- Grips one blade of an NH00 fuse link and passes 125 A to a copper strap.
- Datum: strap face, z = 0; y = 0 at the edge toward the fuse; x = 0 in the blade's middle.
- Blade: 6 mm thick, from z = 17.5 to 32.5, its lowest 2 mm tapered. It reaches 6.75 to 8.25 mm in past y = 0, at worst 1.5 less, and enters from the front, toward the strap.
- Two M4 screws from behind the strap, at y = 4.7 and 13.9, pull on a steel bar 8 mm wide that lies inside the part.
- A separate hairpin spring presses 55 N on each side, through a small cone at y = 3.2, z = 23. About 70 N a side is wanted.
- Room: 30 mm wide, 33 mm high; from z = 27 up, ribs leave 16.5 mm. Half of the parts go in from behind, through a slot of 14.4 x 18.4 mm in which their foot then stands.
- Warm, closed box; frequent switching. 24,000 a year.

I need a spring that conducts and does not go soft when warm. Age-hardened CuCr1Zr does both; pure copper would relax. Strip of 1.5 mm is stamped and closed round a mandrel to a lyre, then silver-plated for the contact.

The foot is 14 x 18 mm with two 4.3 mm holes, and its inside is flat over 8 mm for the clamping bar. The legs bulge above it and come in to a waist from z = 18 to 28; the blade has its full thickness from 19.5 up. That gives about 8.2 x 6.75 = 55 mm² a side, or 1.1 A/mm². At the start of the waist the two legs are 16 mm wide: 48 mm², or 2.6 A/mm².

From the clamping bar to the dimple a leg is 24 mm long and about 17 mm wide (I = 4.8 mm⁴), so it gives 3 x 120,000 x 4.8 / 24³ = 125 N/mm. The missing 15 N a side takes 0.12 mm, so the waist is bent to 5.75 mm before the spring goes on. The spring then closes it to about 5 mm when empty. Bent to 5 mm without the spring, each leg would add over 60 N instead of 15. Within the waist the legs narrow to 9 mm, and above it they flare 14 degrees to guide the blade.

A blind conical dimple, 2.3 mm across, seats the spring on each leg. It lies over the contact even with a short link.

The model, in FreeCAD:

```python
"""Contact jaw. Lyre contact of age-hardened strip (R480) for an NH00 blade, as the blade spreads it. Before its spring goes on, the waist is 5.75 wide; the spring closes it to about 5 when empty. Y = 0 is the edge toward the link"""

import FreeCAD as App
import Part
from FreeCAD import Vector
from math import cos, radians, tan

STRAP_T = 3
STRAP_Z = 31
STRAP_TOP = STRAP_Z + STRAP_T
BLADE_T = 6
BLADE_H = 15
BLADE_Z = 51.5
JAW_FOOT_L = 18
JAW_L = 16
JAW_TIP_L = 9
JAW_W, JAW_T, JAW_KNEE, JAW_WAIST, JAW_FLARE, JAW_TIP_R = 14, 1.5, 12, (18, 28), 14, 3
SPRING_SEAT_D, SPRING_SEAT_Y, SPRING_SEAT_Z = 2.3, 3.2, sum(JAW_WAIST) / 2
JAW_HOLE = 4.3
JAW_SCREW_Y = 9.3
JAW_SCREW_PITCH = 9.2


def with_mirror(points):
    """The right half of an outline, followed by its left half."""
    return [*points, *((-x, y) for x, y in reversed(points) if x)]


def row(count, pitch):
    """Places at even steps about 0."""
    return [(k - (count - 1) / 2) * pitch for k in range(count)]


def strip_side(points, radius, distance):
    """Edges beside a middle line in X and Z, whose corners are rounded with a radius."""
    def shifted(point, direction):
        return point + Vector(-direction.z, 0, direction.x) * distance

    edges = []
    start = shifted(points[0], (points[1] - points[0]).normalize())
    for before, corner, after in zip(points, points[1:], points[2:]):
        u = (corner - before).normalize()
        v = (after - corner).normalize()
        half = u.getAngle(v) / 2
        setback = radius * tan(half)
        inward = (v - u).normalize() * (radius / cos(half) - radius)
        arc_start = shifted(corner - u * setback, u)
        arc_middle = shifted(corner + inward, (u + v).normalize())
        arc_end = shifted(corner + v * setback, v)
        edges.append(Part.LineSegment(start, arc_start).toShape())
        edges.append(Part.Arc(arc_start, arc_middle, arc_end).toShape())
        start = arc_end
    end = shifted(points[-1], (points[-1] - points[-2]).normalize())
    edges.append(Part.LineSegment(start, end).toShape())
    return edges


def bent_section(points, t, r):
    """Section of a strip of thickness t, bent with inside radius r along a middle line."""
    middle = [Vector(x, 0, z) for x, z in points]
    left, right = (strip_side(middle, r + t / 2, d) for d in (t / 2, -t / 2))
    first = Part.makeLine(right[0].Vertexes[0].Point, left[0].Vertexes[0].Point)
    last = Part.makeLine(left[-1].Vertexes[-1].Point, right[-1].Vertexes[-1].Point)
    return Part.Face(Part.Wire([*left, last, *reversed(right), first]))


def across(points, half):
    """Extrudes a section in Y and Z to both sides along X."""
    outline = [Vector(-half, y, z) for y, z in points]
    return Part.Face(Part.makePolygon(outline + outline[:1])).extrude(Vector(2 * half, 0, 0))


def jaw_screws(edge, s=1):
    """The two screws of a jaw that runs up (s = 1) or down (s = -1) from its edge."""
    return [(0, s * (edge + JAW_SCREW_Y + y)) for y in row(2, JAW_SCREW_PITCH)]


waist, belly, top = (BLADE_T + JAW_T) / 2, (JAW_W - JAW_T) / 2, BLADE_Z + BLADE_H - STRAP_TOP
leg = [(waist + (top - JAW_WAIST[1]) * tan(radians(JAW_FLARE)), top), (waist, JAW_WAIST[1]), (waist, JAW_WAIST[0]), (belly, JAW_KNEE), (belly, JAW_T / 2)]
taper = [(JAW_FOOT_L, 3 * JAW_T), (JAW_L, JAW_KNEE - JAW_T), (JAW_L, JAW_WAIST[0] + 1), (JAW_TIP_L, JAW_WAIST[1] - 3), (JAW_TIP_L, top + 1), (JAW_FOOT_L, top + 1)]

jaw = bent_section(with_mirror(leg), JAW_T, JAW_T).extrude(Vector(0, JAW_FOOT_L, 0))
# The legs narrow from the foot to what the blade touches
jaw = jaw.cut(across(taper, JAW_W))
tip_edges = [e for e in jaw.Edges if e.CenterOfMass.z > top - 1 and e.Length < 1.5 * JAW_T]
jaw = jaw.makeFillet(JAW_TIP_R, tip_edges)
for x, y in jaw_screws(0):
    jaw = jaw.cut(Part.makeCylinder(JAW_HOLE / 2, JAW_T, Vector(x, y, 0)))
# A blind dimple in the back of each leg seats the spring, over the middle of the contact
for s in (-1, 1):
    seat = Vector(s * (waist + JAW_T / 2), SPRING_SEAT_Y, SPRING_SEAT_Z)
    jaw = jaw.cut(Part.makeCone(SPRING_SEAT_D / 2, 0, SPRING_SEAT_D / 2, seat, Vector(-s, 0, 0)))

result = jaw
Part.show(result)
```
